Four of these lift the pallet in a 1,500 kg shuttle, 480 a year. Each is the last gear of a row and works two cam followers, one on each side.

Datum is the gear's middle plane and axis. The neighbouring gear has module 3, 34 teeth and 18 mm width, at 102 mm centres; ours turns at the same speed. The gear room is 20 mm wide. Bearings 6912 (60 x 85 x 13) sit directly outside it on both sides. The followers' shoulders bear at ±27 mm, 21 mm off the axis and 110 degrees apart. Their studs are M12 x 1.5, 25 mm long, the first 12 mm plain.

Loads: 100 N m at the teeth, 3.8 kN on one follower and 4.3 kN on the other. Cranks at the two ends turn in opposite directions. A 4 mm gauge pin at 40 mm radius sets the phase.

Gear, journals and crank are one piece of 42CrMo4, so no key or joint lies between the teeth and the followers. It is turned from heat-treated bar and hobbed. The teeth are then hardened by induction, and the journals ground last.

At 100 N m a tooth carries 1,960 N, about 100 MPa at its root. The 60 mm journals leave 3 mm of metal outside the follower holes, which reach a radius of 27 mm.

Both follower holes run right through the 54 mm length, so either hole can take its stud from either face. They are also offset by a quarter of a tooth pitch. Together this lets one part serve both ends and both directions. Each thread's mouth is reamed 13.5 mm deep, so the plain shank takes the side load and the stud seats on its shoulder. The timing hole lies in line with a tooth.

The part in build123d (millimetres):

```python
"""Crank gear."""

from functools import cache
from math import acos, cos, degrees, pi, radians, sin, tan
from build123d import *

SIDES = (1, -1)
SHAFT_GRIP = 0.01
MODULE, GEAR_TEETH, GEAR_W, BACKLASH = 3, 34, 18, 0.2  # the teeth are hardened by induction to 56 HRC
GEAR_STEP = MODULE * GEAR_TEETH
CASE_W = 50
CASE_WALL = 15
TRUNNION_BEARING = (60, 85, 13)
STUB_BEARING = (25, 42, 9)
TRUNNION_D, STUB_JOURNAL_D = [bearing[0] + SHAFT_GRIP for bearing in (TRUNNION_BEARING, STUB_BEARING)]
TRUNNION_L = 54
TIMING_D, TIMING_DEPTH, TIMING_R = 4, 6, (40, 62)  # holes in gear and case, joined by a gauge with two pins while the idlers go in
THROW, PIN_LEAD = 21, 110  # the follower holes' distance from the axis, and the angle between them
FOLLOWER_THREAD = (12, 1.5)
DOWN = (Align.CENTER, Align.CENTER, Align.MAX)
CUT = Mode.SUBTRACT


def polar(r, angle):
    return r * cos(radians(angle)), r * sin(radians(angle))


def level(points, z):
    return [(x, y, z) for x, y in points]


def outline(points, plane=Plane.XY, radius=0):
    with BuildSketch(plane) as sketch:
        Polygon(*points, align=None)
        if radius:
            fillet(sketch.vertices(), radius)
    return sketch.sketch


def profile(corners):
    """The half section (r, z) of a turned piece from its corners (d, z) or (d, z, chamfer)."""
    points = []
    for k, (d, z, *cut) in enumerate(corners):
        here = Vector(d / 2, z)
        ways = [(Vector(c[0] / 2, c[1]) - here).normalized() for c in (corners[k - 1], corners[(k + 1) % len(corners)])]
        points += [here + way * cut[0] for way in ways] if cut else [here]
    return [(round(p.X, 4), round(p.Y, 4)) for p in points]


def turned(corners, mode=Mode.ADD):
    revolve(outline(profile(corners), Plane.XZ), Axis.Z, mode=mode)


def bores(d, depth, places):
    with Locations(*places):
        Cylinder(d / 2, depth, align=DOWN, mode=CUT)


@cache
def gear_outline():
    """Involute teeth of 20 degrees, one of them on +x."""
    r, step = GEAR_STEP / 2, 360 / GEAR_TEETH
    base, tip, root = r * cos(radians(20)), r + MODULE, r - 1.25 * MODULE
    involute = lambda radius: tan(acos(base / radius)) - acos(base / radius)
    half = lambda radius: degrees((pi * MODULE - BACKLASH) / (4 * r) + involute(r) - involute(radius))
    radii = [base + (tip - base) * f for f in (0, 0.1, 0.3, 0.6, 1)]
    foot = half(base) + 0.6
    with BuildSketch(Plane.XY.offset(-GEAR_W / 2)) as sketch:
        with BuildLine():
            for a in (step * k for k in range(GEAR_TEETH)):
                for side in SIDES:
                    Line(polar(root, a + side * foot), polar(base, a + side * half(base)))
                    Spline(*[polar(radius, a + side * half(radius)) for radius in radii])
                ThreePointArc(polar(tip, a - half(tip)), polar(tip, a), polar(tip, a + half(tip)))
                ThreePointArc(polar(root, a + foot), polar(root, a + step / 2), polar(root, a + step - foot))
        make_face()
    return sketch.sketch


TOOTH_TIP_D = GEAR_STEP + 2 * MODULE
CRANK_HOLES = [polar(THROW, k * PIN_LEAD / 2 + 90 / GEAR_TEETH) for k in SIDES]  # a quarter tooth off, so that one crank serves both ends
GEAR_TIMING_HOLE = (TIMING_R[0], 0, GEAR_W / 2)


def gear_blank(bore):
    d, end, shoulder = TRUNNION_D, TRUNNION_L / 2, CASE_W / 2 - CASE_WALL
    half = [(bore, end, 0.5) if bore else (0, end), (d, end, 1), (d, shoulder), (66, shoulder), (66, GEAR_W / 2), (TOOTH_TIP_D, GEAR_W / 2)]
    return [(c[0], -c[1], *c[2:]) for c in half] + half[::-1]


@cache
def make_crank_gear():
    """Gear, journals and crank in one: a cam follower screws into each face, and sits in the reamed mouth of its thread."""
    with BuildPart() as part:
        turned(gear_blank(0))
        extrude(gear_outline(), TRUNNION_L, both=True, mode=Mode.INTERSECT)
        bores(FOLLOWER_THREAD[0], TRUNNION_L, level(CRANK_HOLES, TRUNNION_L / 2))
        bores(TIMING_D, TIMING_DEPTH, [GEAR_TIMING_HOLE])
    return part.part


result = make_crank_gear()
```
